The outer rotor of a small fan motor needs a cup, 200,000 a year. It closes the magnetic path behind a four-pole ring magnet, 38.55 mm outside and 14 mm long, which is glued in from z 4 to 18 mm; z runs from the cup's closed outer face toward its open end. A brass bush with a 6.5 mm spigot and a 10 mm flange goes through the centre and is riveted there. A plastic fan wheel is moulded round the outside; it takes 22 mN m at 6,200 rpm and must never slip. The fixed stator starts at z 2.9 mm, and cooling air has to reach it through the closed end. Servers run warm, and some are damp in storage. Our presses stop at 25 tonnes.

Soft steel DC01 conducts the flux and draws well. I draw the cup from 1.2 mm sheet in one draw. Blanking a disc of about 70 mm takes 220 × 1.2 × 300 = 79 kN, or 8 t.

The bore is 38.6 mm, which centres the magnet and leaves 0.025 mm a side for glue. The wall is 18 mm high, level with the magnet's end. The inner bend has a radius of 2.5 mm and ends at z 3.7, just short of the magnet.

Holes are pierced after the draw, so that they stay round and in place: 6.5 mm for the spigot, four of 3 mm at radius 14.5 and four of 5 mm between them at radius 11.5. The wheel's plastic flows through the 3 mm holes and locks. They carry only 22 / 14.5 = 1.5 N together. The larger holes pass the air. Zinc plating guards against rust.

The model, in FreeCAD:

```python
"""Rotor cup. Its closed outer face is at z = 5.5 here, so every z is 5.5 mm more than in the brief."""

import math

import FreeCAD as App
import Part
from FreeCAD import Vector

CUP_R, CUP_T, CUP_Z, CUP_BEND = 20.5, 1.2, (5.5, 23.5), 2.5
KEYS = 4
KEY_D = 3
KEY_R = 14.5
VENT_D, VENT_R = 5, 11.5  # holes that let air through the motor
SPIGOT_D = 6.5


def round_bottomed(radius, z, bend):
    body = Part.makeCylinder(radius, CUP_Z[1] - z, Vector(0, 0, z))
    bottom = [e for e in body.Edges if e.BoundBox.ZMax < z + 0.01]
    return body.makeFillet(bend, bottom)


def hole(diameter, radius=0, angle=0):
    a = math.radians(angle)
    base = Vector(radius * math.cos(a), radius * math.sin(a), CUP_Z[0] - 1)
    return Part.makeCylinder(diameter / 2, CUP_T + 2, base)


cup = round_bottomed(CUP_R, CUP_Z[0], CUP_BEND + CUP_T).cut(
    round_bottomed(CUP_R - CUP_T, CUP_Z[0] + CUP_T, CUP_BEND)
)

holes = [hole(SPIGOT_D)]
for i in range(KEYS):
    angle = i * 360 / KEYS
    holes.append(hole(KEY_D, KEY_R, angle))
    holes.append(hole(VENT_D, VENT_R, angle + 180 / KEYS))

result = cup.cut(holes)
Part.show(result)
```
